Two trolleys, each with a hanging wash brush, run under a beam across the lane. They run in a pair of tracks, one on each side of the beam's centre plane. Design the track.

Datum: the beam's centre plane and its underside.
- The beam is 4,240 mm long; stop plates close both ends.
- The track hangs on a 30 mm square bar, centred 58 mm off the plane.
- Rollers of 78.5 mm diameter have their axles 76 mm below the beam. Their treads reach from 39 to 78 mm off the plane; inside 39 mm they have guiding flanges of 95 mm diameter. The axles end 83.2 mm off the plane; the play beside the rollers and at the circlips lets them slide 0.9 mm further than the flanges.
- The trolley must be held down as well as up, with 1 to 2 mm of play.
- A leaning brush loads one roller with up to 4 kN, either way.
- A rack's bar is welded under one track and a cable tray behind the other, 90 mm off the plane.
- Outdoor spray; 300 a year.

Rollers that must be held both ways want a floor and a ceiling, which a channel lying on its side gives in one piece. I take S235 channel, 90 × 50 × 5 mm, open toward the centre plane, sawn to the beam's 4,240 mm. It is welded to its bar and galvanised with the beam.

The inside height is 80 mm, so the rollers have 1.5 mm of play. The lips stand 40 mm off the plane, 1 mm from the rollers' flanges, and so steer the trolley. The web's inner face at 85 mm stays 7 mm clear of the rollers' ends. The axles' ends come closer, to 1.8 mm with the trolley centred. That is too little: a lip stops the flanges after 1 mm, but the axles can slide 0.9 mm further, 1.9 mm in all, and rub on the web. They must be 1 mm shorter at each end, which leaves 0.9 mm free, and 2.7 mm of axle outside each circlip's groove.

The 4 kN acts 26 mm from the web. Spread over about 127 mm of flange it gives 104 N m / 529 mm³ = 197 MPa, below the yield of 235 MPa. The flat back and underside take the tray and the rack's bar.

The part in CadQuery (millimetres):

```python
"""Track. z runs along the beam from one end. x is upright, with 0 at the track's middle height, 75 mm below the beam.
y runs from the track's back, 90 mm off the beam's centre plane, in toward that plane."""

import cadquery as cq

BEAM_HALF = 2120
TRACK = {"type": "channel", "w": 90, "h": 50, "wall": 5}

stock = TRACK
length = 2 * BEAM_HALF

result = (
    cq.Workplane("XY")
    .rect(stock["w"], stock["h"])
    .extrude(length)
    .translate((0, stock["h"] / 2, 0))
    .cut(
        cq.Workplane("XY", origin=(0, stock["wall"] + stock["h"] / 2, 0))
        .rect(stock["w"] - 2 * stock["wall"], stock["h"])
        .extrude(length)
    )
)
```
